Each front arm of a heavy-lift drone begins as a 60 x 3 mm carbon tube, which this part must fix to a corner block of the frame. Taking the block's face and the tube's axis as datum, the block offers a 67.1 mm bore 4.5 mm deep, a 60.2 mm bore behind it for the tube's end, and four M8 threads 30 mm to each side and 32 mm above and below. The rotors lift with 1,263 N at 1,020 mm from that face. A 35 g rod antenna hangs from the part's underside on two M4 screws, 7 mm from the face and 17 mm to each side. The part lives in rain and fertiliser, and 1,000 are needed a year.

The face sees 1,263 N x 1.02 m = 1.29 kN m. Over the 64 mm between screw rows that is about 10 kN on each of two M8 screws, against the 22 kN at which stainless A4-80 ones yield.

I forge it in 7075-T6, because a collar that flows into its flange avoids a sharp corner at the highest moment and leaves little to mill. The flange is 96 x 84 mm. The collar ends 66 mm from the face, and a 4 mm pilot centres the part in the block. The tube is bonded in a 60.2 mm bore, with a 0.1 mm glue line.

Two countersunk rivets, above and below, clock the tube and back up the glue. If the collar took all the bending there, the net section would see about 110 MPa. Milled wells, 14 mm across, give the screw heads flat seats in the forged blend. The antenna's threads go into the flange's lower edge.

The model, in CadQuery:

```python
"""Arm root."""

from math import radians, tan
import cadquery as cq

PITCH = {4: 0.7}
TAP_DRILL = {4: 3.3}
CLEAR = {8: 9}
BOTH = (1, -1)
LEAD_IN = 0.7
FORGE_DRAFT = 3
STOCK = 1.2


def corners(a, b):
    return [(i * a, j * b) for i in BOTH for j in BOTH]


ROOT_FLANGE, ROOT_COLLAR, ROOT_PILOT = (80, 84, 14), 52, 4
FRONT_FLANGE, ROOT_BLEND, ROOT_WELL = (96, 15), [(35.3, 33), (39, 21), (62, 11)], 14  # width and corner; the blend from collar to flange, (radius, x); the screws' wells
ROOT_BOLTS, ROOT_SEAT = corners(30, 32), 9
TUBE_D, GLUE = 60, 0.1
SOCKET_D, SLEEVE_D = TUBE_D + 2 * GLUE, 67
RIVETS = 50  # station: two blind rivets clock the bonded socket and back up its glue
RIVET_HOLE = 4.9
RIVET_SEAT = 31.5


def on_x(x):
    """Workplane (y, z) at x."""
    return cq.Workplane("YZ", origin=(x, 0, 0))


def tap(plane, spots, size, depth, past=2):
    """Blind tapped holes: the core hole runs so many pitches past the thread."""
    thread = plane.pushPoints(spots).circle(size / 2).extrude(depth)
    core = plane.pushPoints(spots).circle(TAP_DRILL[size] / 2).extrude(depth + past * PITCH[size])
    return thread, core


def root_forging():
    """The collar and its blend into the flange, with the screws' wells."""
    top = ROOT_FLANGE[2] + ROOT_COLLAR + STOCK
    forging = (
        cq.Workplane("XY")
        .spline(
            [(x, y) for y, x in ROOT_BLEND],
            tangents=[(-1, tan(radians(FORGE_DRAFT))), (-0.1, 1)],
        )
        .lineTo(-STOCK, ROOT_BLEND[-1][0])
        .lineTo(-STOCK, 0)
        .lineTo(top, 0)
        .lineTo(top, SLEEVE_D / 2)
        .close()
        .revolve(360, (0, 0), (1, 0))
    )
    well = cq.Solid.makeCone((ROOT_WELL + 1) / 2, (ROOT_WELL + 2.6) / 2, 18)
    wells = (
        on_x(ROOT_SEAT + STOCK)
        .pushPoints(ROOT_BOLTS)
        .eachpoint(lambda loc: well.moved(loc), useLocalCoordinates=True)
    )
    return forging.cut(wells)


(width, corner), (high, thick) = FRONT_FLANGE, ROOT_FLANGE[1:]
length = thick + ROOT_COLLAR

part = (
    on_x(0)
    .rect(width, high)
    .extrude(length)
    .edges("|X")
    .fillet(corner)
    .intersect(root_forging())
    .cut(on_x(ROOT_SEAT).pushPoints(ROOT_BOLTS).circle(ROOT_WELL / 2).extrude(STOCK))
)

underside = cq.Workplane("XY", origin=(thick / 2, 0, -high / 2))
for hole in tap(underside, [(0, k * 17) for k in BOTH], 4, 8):
    part = part.cut(hole)

part = part.union(on_x(0).circle(SLEEVE_D / 2).extrude(-ROOT_PILOT))

# A bore with a lead-in chamfer at each end
r = SOCKET_D / 2
socket = (
    cq.Workplane("XY")
    .polyline([
        (-ROOT_PILOT, 0),
        (-ROOT_PILOT, r + LEAD_IN),
        (-ROOT_PILOT + LEAD_IN, r),
        (length - LEAD_IN, r),
        (length, r + LEAD_IN),
        (length, 0),
    ])
    .close()
    .revolve(360, (0, 0), (1, 0))
)
part = part.cut(socket)

part = part.cut(on_x(0).pushPoints(ROOT_BOLTS).circle(CLEAR[8] / 2).extrude(thick))

# Two countersunk holes, opposite each other, into the tube's socket
rivet = (
    cq.Workplane("XZ", origin=(RIVETS, 0, 0))
    .polyline([
        (0, 0),
        (RIVET_HOLE / 2, 0),
        (RIVET_HOLE / 2, RIVET_SEAT),
        (RIVET_HOLE / 2 + 4, RIVET_SEAT + 4),
        (0, RIVET_SEAT + 4),
    ])
    .close()
    .revolve(360, (0, 0), (0, 1))
)
part = part.cut(rivet).cut(rivet.mirror("XY"))

result = part
```
